The tether of an underwater carrier is joined to two motor cables in a dry housing behind the deck. This part is the housing's body, with its axis level. From that axis:

- It stands on a 5 mm steel plate, held by four M6 screws on a 127 circle. A 106 window in the plate, cut off flat 32 up, leaves the floor bare round the glands.
- The lid has a 113.8 spigot, 12 long, with an O-ring of 2.5 cord, and four M6 screws on the same circle.
- Two cables enter through M20 x 1.5 glands, 20 down and 25 to each side.
- A 12 mm earth pin with an O-ring enters 46 up.
- A circuit board is held by four M3 pillars, 38 x 72 apart, centred 14 up. A leak probe with an M3 stud sits at the lowest point.
- A lifting lug passes 71 above the axis.
- 3 bar from outside.

A plastic body adds no second metal to the water and needs no coating. I turn it from acetal rod, which machines cleanly and takes threads.

The wall follows from the screws. With a 114 bore and 140 outside it is 13 mm thick, and the 127 circle runs down its middle, so each M6 hole has 3.5 mm on both sides. The same four positions are tapped from each end, 16 deep. Pressure hardly matters: 0.3 × 70 / 13 = 1.6 MPa. The outside clears the lug by 1 mm.

The floor is 12 mm. It takes the 8 mm gland threads, and the M3 holes end blind in it. Under 3 bar it bends to about 8 MPa, more round the gland holes.

A 20 degree ramp at the mouth, and a small cone at the earth pin's hole, lead the O-rings in. The length of 80 leaves room for slack leads.

The model, in CadQuery:

```python
"""Junction pot, drawn standing on its floor: z runs along the axis from the steel plate's face, and +x is up when it is mounted."""

import math
import cadquery as cq

SIDES = (-1, 1)
WINDOW_Y = 25
CORD_RAMP = (2.5, 20)
PROBE = (10, 8)
POT_D = 140
POT_BORE = 114
POT_L = 80
POT_FLOOR = 12
POT_PCD = 127
GLAND_DOWN = 20
EARTH_PIN = (12, 3)
EARTH_PIN_UP = 46
BOARD_UP = 14
BOARD_HOLES = (38, 72)
LEAD_IN = 0.8
THREAD_PITCH = {3: 0.5, 6: 1}
THREAD_DEPTH = {"board": 7, "pot": 16}


def ring_of(diameter, count, first=0):
    angles = [math.radians(first + 360 * k / count) for k in range(count)]
    return [(diameter / 2 * math.cos(a), diameter / 2 * math.sin(a)) for a in angles]


def corners(width, height, x=0):
    return [(x + i * width / 2, j * height / 2) for i in (-1, 1) for j in (-1, 1)]


POT_SCREWS = ring_of(POT_PCD, 4, 45)
GLANDS = [(-GLAND_DOWN, k * WINDOW_Y) for k in SIDES]
BOARD_SCREWS = corners(*BOARD_HOLES, BOARD_UP)
POT_PROBE = (PROBE[0] / 2 + 1 - POT_BORE / 2, 0)  # at the lowest point


def tapped(d, depth, z, way, spots, beyond=3):
    """Blind tapped holes that enter at z and run up (1) or down (-1): the thread, some pitches of core hole beyond it, the drill's point."""
    core, drilled = (d - THREAD_PITCH[d]) / 2, depth + beyond * THREAD_PITCH[d]
    hole = (
        cq.Workplane("XZ")
        .polyline([(0, 0), (d / 2, 0), (d / 2, way * depth), (core, way * depth), (core, way * drilled), (0, way * (drilled + 0.6 * core))])
        .close()
        .revolve(360, (0, 0), (0, 1))
        .val()
    )
    return cq.Workplane("XY", origin=(0, 0, z)).pushPoints(spots).eachpoint(lambda loc: hole.moved(loc))


# The turned pot, with its rims chamfered and a ramp that leads an O-ring into the bore
ramp_length, ramp_angle = CORD_RAMP
ramp_r = POT_BORE / 2 + ramp_length * math.tan(math.radians(ramp_angle))
pot = (
    cq.Workplane("XZ")
    .polyline([
        (0, 0),
        (POT_D / 2 - LEAD_IN, 0),
        (POT_D / 2, LEAD_IN),
        (POT_D / 2, POT_L - LEAD_IN),
        (POT_D / 2 - LEAD_IN, POT_L),
        (ramp_r, POT_L),
        (POT_BORE / 2, POT_L - ramp_length),
        (POT_BORE / 2, POT_FLOOR),
        (0, POT_FLOOR),
    ])
    .close()
    .revolve(360, (0, 0), (0, 1))
)

pot = pot.cut(tapped(6, THREAD_DEPTH["pot"], 0, 1, POT_SCREWS))
pot = pot.cut(tapped(6, THREAD_DEPTH["pot"], POT_L, -1, POT_SCREWS))
pot = (
    pot.faces("<Z")
    .workplane(origin=(EARTH_PIN_UP, 0, 0))
    .cskHole(EARTH_PIN[0], EARTH_PIN[0] + 2, 90)
)
pot = (
    pot.copyWorkplane(cq.Workplane("XY", origin=(0, 0, POT_FLOOR)))
    .pushPoints(GLANDS)
    .hole(20)  # M20 x 1.5
)
pot = pot.cut(tapped(3, THREAD_DEPTH["board"], POT_FLOOR, -1, BOARD_SCREWS + [POT_PROBE]))

result = pot
```
